- Holds a small round camera on the tilting cradle of an inspection robot.
- Camera: 27 mm barrel, 35 mm long, 33 g, looking forward. Its lead leaves at the back.
- Datum: the cradle plate's top face, at the middle between two 3.4 mm holes that are 30 mm apart across the view. The plate is 2 mm thick, and M3 x 6 screws come up through it.
- The camera's front rim belongs 24 mm ahead of the holes.
- The fitter must be able to slide the camera, turn it until the picture is level, and then fix it.
- The whole robot may drop flat from 100 mm.
- Rain; no bright surfaces near the lens.

Levelling the picture means that the barrel has to turn in its seat, so the clamp is a plain ring on a flat foot. I mill it from 6061 and anodise it black, which keeps reflections from the lens.

The bore is 27.1 mm, so the camera slides and turns by hand. One M3 set screw from the side then fixes it. A split ring would grip more evenly, but a 33 g camera does not need the extra slot and cross screw.

The block is 36 mm wide, 30 high and 10 thick. That leaves 4.4 mm of metal at the sides, enough thread for the set screw, and 1.4 mm above and below. The foot's two threads are 5 mm deep, and the screws enter by 4. They stand 30 mm apart, outside the barrel, where the bore curves away from them. The upper corners carry nothing and are cut off.

The part in CadQuery (millimetres):

```python
"""Camera clamp. Origin on the camera's axis, which runs along z; -y stands on the cradle."""

import cadquery as cq

CAMERA_D = 27
CLAMP_W = 36
CLAMP_H = 30
CLAMP_T = 10
CLAMP_BEVEL = (10.5, 9)
CLAMP_SCREWS, CLAMP_TAP, CAMERA_BORE, CAMERA_LEAD_IN = 30, 5, CAMERA_D + 0.1, 0.3


def tapped(d, pitch, thread, depth):
    """The room of a blind tapped hole from y = 0 into +y."""
    core = d - pitch
    return (
        cq.Workplane("XY")
        .polyline([
            (0, 0), (d / 2, 0), (d / 2, thread),
            (core / 2, thread), (core / 2, depth), (0, depth + 0.3 * core),
        ])
        .close()
        .revolve(360, (0, 0), (0, 1))
    )


w, h, (across, down) = CLAMP_W / 2, CLAMP_H / 2, CLAMP_BEVEL
clamp = (
    cq.Workplane("XY")
    .polyline([(-w, -h), (w, -h), (w, h - down), (w - across, h), (across - w, h), (-w, h - down)])
    .close()
    .extrude(CLAMP_T)
    .cut(cq.Workplane("XY").circle(CAMERA_BORE / 2).extrude(CLAMP_T))
    .faces(">Z").edges("%CIRCLE").chamfer(CAMERA_LEAD_IN)
)

screw_hole = tapped(3, 0.5, CLAMP_TAP, CLAMP_TAP + 1)
for s in (-1, 1):
    clamp = clamp.cut(screw_hole.translate((s * CLAMP_SCREWS / 2, -h, CLAMP_T / 2)))

set_screw = cq.Workplane("YZ", origin=(0, 0, CLAMP_T / 2)).circle(1.5).extrude(-w)  # M3 set screw
result = clamp.cut(set_screw)
```
